- Closes the rear end of a robot's leg spring and houses the adjuster that sets the leg cord's length.
- Datum: the face that the spring pushes on, on the spring's axis. The spring is 16.5 mm outside and presses with up to 65 N.
- A guide tube enters on the axis: 10 mm in diameter, 11 mm deep, with M2.5 cross threads 6.5 mm behind the datum. The 1 mm cord comes out of its 5 mm bore at up to 65 N.
- Adjuster: a worm 7 mm in diameter and 17.4 long, and a wheel 13.7 mm across its tips and 6 wide, at 8.8 mm centres. The wheel carries a winding drum with a 9.6 mm flange, which ends 12.5 mm from the wheel's middle. It turns on a 3 mm axle, 30 mm long.
- A 2 mm pin, 10 mm long, holds the worm endways, 3.55 mm from its axis and 6.7 mm from its middle.
- The worm is turned with a key from the side.
- Four a year, used outdoors in the dry.

The cord must turn from the spring's axis to a drum beside it, and it must not touch the worm's thread. It first passes a 3 mm steel pin 13.4 mm behind the face, then the outside of a tunnel 10 mm in diameter that encloses the worm.

The worm crosses 8.2 mm from the spring's axis, which puts the wheel's axle at 17 mm. The body ends at 23 mm, two axle diameters beyond the axle's centre, because the pressed axle could split a thinner end. The body is 17.4 mm wide, so the worm ends flush with both sides and the key reaches it.

So many pockets in a piece needed four times a year call for printing. It is solid ABS, printed with the wheel's pocket open upward. The guide's socket, the worm's bore and the pin holes are sized afterwards. Two M2.5 screws, sunk 2.2 mm into the sides, hold the guide and leave the cap removable.

The model, in OpenSCAD:

```openscad
// Spring cap. Closes the spring, turns the main cord over a pin and the worm's tunnel, and houses its adjuster.

$fn = 96;
eps = 0.01;

PIN = 3;
PIN_PRESS = 2.97;
ANCHOR_PRESS = 1.97;
KEEPER_L = 10;
LEAD_IN = 0.3;
GAP = 0.3;
CLEAR = 2.8;
FORK_IN = 9;
CORE = FORK_IN - GAP;           // half width of the cap
CHANNEL = 4.7;                  // half width of the cord way
MODULE = 0.8;
TEETH = 14;
SHIFT = 0.5;
WORM_D = 7;
WORM_BORE = 7.1;
WORM_PITCH_D = WORM_D - 2 * MODULE;
WORM_GROOVE_T = -6.7;
LEAD_ANGLE = round(10 * atan(MODULE / WORM_PITCH_D)) / 10;
WHEEL_R = MODULE * TEETH / 2 / cos(LEAD_ANGLE);
WHEEL_TIP = WHEEL_R + MODULE * (1 + SHIFT);
CENTRES = round(10 * (WHEEL_R + MODULE * SHIFT + WORM_PITCH_D / 2)) / 10;
WHEEL_W = 6;
WINCH_FLANGE = 9.6;
WINCH_FACE = 12.5;
KEEPER_OFF = 3.55;
SHIELD_R = 5;                   // radius of the worm's tunnel, on which the cord turns
GUIDE_SEAT = 10.1;
GUIDE_BORE = 5;
GUIDE_SPIGOT = 11;
CAP_WORM = [-8.2, -18.5];
CAP_SCREW_Z = -6.5;
CAP_PIN = [-2, -13.4];
CAP_SINK = 2.2;
CAP_END = CAP_WORM[0] - CENTRES - 2 * PIN;      // the pressed axle lies two diameters from the end
CAP_BEVEL = 4;
CAP = [[8.7, 0], [-9, 0], [CAP_END, 4], [CAP_END, -25], [8.7, -25]];
CAP_AXLE_L = 30;

worm_x = CAP_WORM[0];
worm_z = CAP_WORM[1];
axle_x = worm_x - CENTRES;
back = CAP[4][1];

// the wheel's notch
notch_floor = axle_x + PIN / 2;
low = worm_z - WHEEL_W / 2 - GAP;
high = worm_z + WHEEL_W / 2 + GAP;


// An outline in x and z, extruded to the half width w on both sides.
module slab(corners, w) {
    rotate([90, 0, 0])
        linear_extrude(2 * w, center = true)
            polygon(corners);
}

// A rectangular block across the piece, of half width w.
module span(x0, x1, z0, z1, w) {
    translate([x0, -w, z0])
        cube([x1 - x0, 2 * w, z1 - z0]);
}

// A round hole, or post, across the piece, of half width w.
module cross(spot, d, w) {
    translate([spot[0], 0, spot[1]])
        rotate([90, 0, 0])
            cylinder(d = d, h = 2 * w, center = true);
}

// A fitted hole with a lead-in at its mouth, and at its far end too if it goes through.
// A blind one may end in a drill's point.
module seat(d, depth, through = true, point = 0) {
    r = d / 2;
    wide = r + LEAD_IN + eps;
    far_end = through
        ? [[r, depth - LEAD_IN], [wide, depth + eps], [0, depth + eps]]
        : point > 0
            ? [[r, depth], [0, depth + point]]
            : [[r, depth], [0, depth]];
    rotate_extrude()
        polygon(concat([[0, -eps], [wide, -eps], [r, LEAD_IN]], far_end));
}

module cross_seat(spot, d) {
    translate([spot[0], CORE, spot[1]])
        rotate([90, 0, 0])
            seat(d, 2 * CORE);
}

// Room for a worm wheel on the axis at x, meshing at z, and for its drum.
module winch_pocket(x, z) {
    translate([x, 0, z - WHEEL_W / 2 - GAP]) {
        cylinder(r = WHEEL_TIP + 0.5, h = WHEEL_W + 2 * GAP);
        cylinder(r = WINCH_FLANGE / 2 + 0.5, h = WHEEL_W / 2 + WINCH_FACE + 2 * GAP);
    }
}

// The cord's way from the guide to the drum, around the worm's tunnel.
module cord_way() {
    top = -GUIDE_SPIGOT - GAP;
    difference() {
        span(axle_x, 1.5, worm_z, top, CHANNEL);
        cross(CAP_WORM, 2 * SHIELD_R, CHANNEL + eps);
    }
    // opening into the guide's seat
    intersection() {
        span(axle_x, 1.5, worm_z, top + 1, CHANNEL);
        translate([0, 0, top - eps])
            cylinder(d = GUIDE_SEAT, h = 2 * eps);
    }
}

module cap() {
    difference() {
        slab(CAP, CORE);

        // chamfers of the upright edges
        for (k = [1, -1])
            translate([CAP[0][0], k * CORE, back - eps])
                cylinder(r = 2, h = -back + 2 * eps, $fn = 4);

        // the guide's seat and bore
        rotate([180, 0, 0])
            seat(GUIDE_SEAT, GUIDE_SPIGOT + GAP, through = false, point = 0.3 * GUIDE_SEAT);
        translate([0, 0, back - eps])
            cylinder(d = GUIDE_BORE, h = -back + 2 * eps);

        cord_way();
        winch_pocket(axle_x, worm_z);
        slab([
            [CAP_END - eps, low],
            [notch_floor, low],
            [notch_floor, high],
            [CAP_END, high + CAP_BEVEL],
            [CAP_END - eps, high + CAP_BEVEL]
        ], CORE + eps);
        span(CAP_END - eps, axle_x, worm_z, worm_z + WINCH_FACE + GAP, 5.3);

        // worm and cord pin
        cross_seat(CAP_WORM, WORM_BORE);
        cross_seat(CAP_PIN, PIN_PRESS);

        // axle and keeper
        translate([axle_x, 0, back])
            seat(PIN_PRESS, CAP_AXLE_L, through = false);
        translate([worm_x + KEEPER_OFF, -WORM_GROOVE_T, back])
            seat(ANCHOR_PRESS, KEEPER_L + 0.5, through = false);

        // cross screw, sunk on both sides
        cross([0, CAP_SCREW_Z], CLEAR, CORE + eps);
        for (k = [0, 1])
            mirror([0, k, 0])
                translate([0, CORE + eps, CAP_SCREW_Z])
                    rotate([90, 0, 0])
                        cylinder(d = 7, h = CAP_SINK + eps);
    }
}

cap();
```
